Four small reflective sensors a year must watch the edge of a stack of 240 mm discs in a robot's magazine, and each needs a holder. The stack slides along two upright aluminium tubes, 7.94 mm square with 1 mm walls, whose middles are 60 mm apart. The sensor goes midway between them. It is 24 x 10 x 6 mm and is held by one M3 x 6 screw, which uses 2.8 mm of its length in the sensor. Nothing may reach the tubes' guiding faces, where the discs rub past, and the sensor can see 25 mm. Somebody may lean on it with 10 N while loading.

The tubes are 7.94 mm deep and the sensor is 6 mm thick. If its back were level with the backs of the tubes, its face would stay 1.9 mm behind the guiding faces. So the holder is a strip across the backs.

A flat strip would not hold it far enough back. The tubes' inner edges are 52 mm apart, and a disc that rests on them bulges 120 - √(120² - 26²) = 2.9 mm between them, so it would strike the sensor by 1 mm. The sensor therefore sits in a recess 2 mm deep, milled across the strip by one pass of a 12 mm cutter. Its face is 3.9 mm behind the guiding faces, well within its range, and the disc clears it by 1 mm.

The strip is 72.7 x 12.7 mm, laser-cut 5052, with a rivet to each tube at 30 mm from the middle, for a grip of 5 + 1 = 6 mm. The sensor's hole is drilled and tapped M3 in the centre. That settles the thickness: the screw has 3.2 mm left, and 3 mm under the recess gives it six turns without a nut behind, so the sheet is 3 + 2 = 5 mm.

It is stiff enough as well. A 10 N push in the middle bends it with 10 x 60 / 4 = 150 N mm, about 10 MPa across the tapped hole. The corners are rounded to 3 mm, because hands pass here when the magazine is filled.

The model, in build123d:

```python
"""Sensor plate. It is riveted across the backs of two side guides, and holds a sensor between them, behind their guiding faces."""

from build123d import *

TUBE = 12.7
PLATE_T = 5
SENSOR_SEAT = (12, 2)  # width and depth of the recess that keeps the sensor clear of the discs
RIVET_HOLE = 3.3
GUIDE_SPREAD = 30
SENSOR_PLATE_RIVETS = [(y, 0) for y in (-GUIDE_SPREAD, GUIDE_SPREAD)]


def sketch_holes(points, d):
    with Locations(*points):
        Circle(d / 2, mode=Mode.SUBTRACT)


with BuildPart() as plate:
    with BuildSketch():
        RectangleRounded(2 * GUIDE_SPREAD + TUBE, TUBE, 3)
        sketch_holes(SENSOR_PLATE_RIVETS, RIVET_HOLE)
        sketch_holes([(0, 0)], 3)  # M3
    extrude(amount=PLATE_T)
    with Locations((0, 0, PLATE_T)):  # this face lies on the tubes
        Box(SENSOR_SEAT[0], 2 * TUBE, SENSOR_SEAT[1], align=(Align.CENTER, Align.CENTER, Align.MAX), mode=Mode.SUBTRACT)

result = plate.part
```
